A robot's cable bundle, 17 mm thick, passes up through a hollow gear unit whose input shaft spins at 4,500 rpm. Something must keep the cables off that shaft; it turns with the slow output.

Datum: the end of the output's spigot, measured along the axis into the gear. The output has a 20.1 mm bore from 0 to 13.5 mm. The fast shaft, bored 21 mm, lies from 25.5 to 46 mm. A nylon mouth with a 23 mm outside diameter is pushed 4 mm over each end of the part, and must not touch the spigot or the shaft. The load is only the rubbing of cables that twist 160° each way. We build 800 robots a year, one guide in each.

What counts is wall thickness: the part must pass a 20.1 mm bore outside and a 17 mm bundle inside. A stainless tube of 20 mm with a 0.5 mm wall leaves 19 mm for the cables and stays 0.5 mm clear of the fast shaft all round. A plastic tube would need a thicker wall to stay as straight.

It is glued into the output's bore, so it turns at the slow speed and the cables see no fast surface.

The length is 57 mm. At the spigot end it stands out 5 mm: 4 mm for the mouth's grip and 1 mm of gap. At the other end it passes the shaft by 6 mm: 4 mm of grip and 2 mm of gap, since there the mouth faces a spinning part. It is sawn to length and deburred inside and out, since the output's bore leaves only 0.05 mm a side and a burr would jam in it. The edges need no rounding, because the nylon mouths cover them.

CAD program (CadQuery, mm):

```python
"""Waist cable guide.

Z points into the gear, and the end of the output's spigot is at Z = -22.5.
"""

import cadquery as cq

flange_t, body, cover_t, shaft, bore = 8, 19, 3, 12.5, 21
SPIGOT = 2.5
MOUTH_GRIP = 4

d = bore - 1
wall = 0.5
start = -body - 1 - SPIGOT - (MOUTH_GRIP + 1)
end = flange_t + cover_t + shaft + 2 + MOUTH_GRIP


def make_waist_cable_guide():
    """It keeps the harness off the fast shaft of a hollow reducer."""
    return (
        cq.Workplane("XY")
        .workplane(offset=start)
        .circle(d / 2)
        .circle(d / 2 - wall)
        .extrude(end - start)
    )


result = make_waist_cable_guide()
```
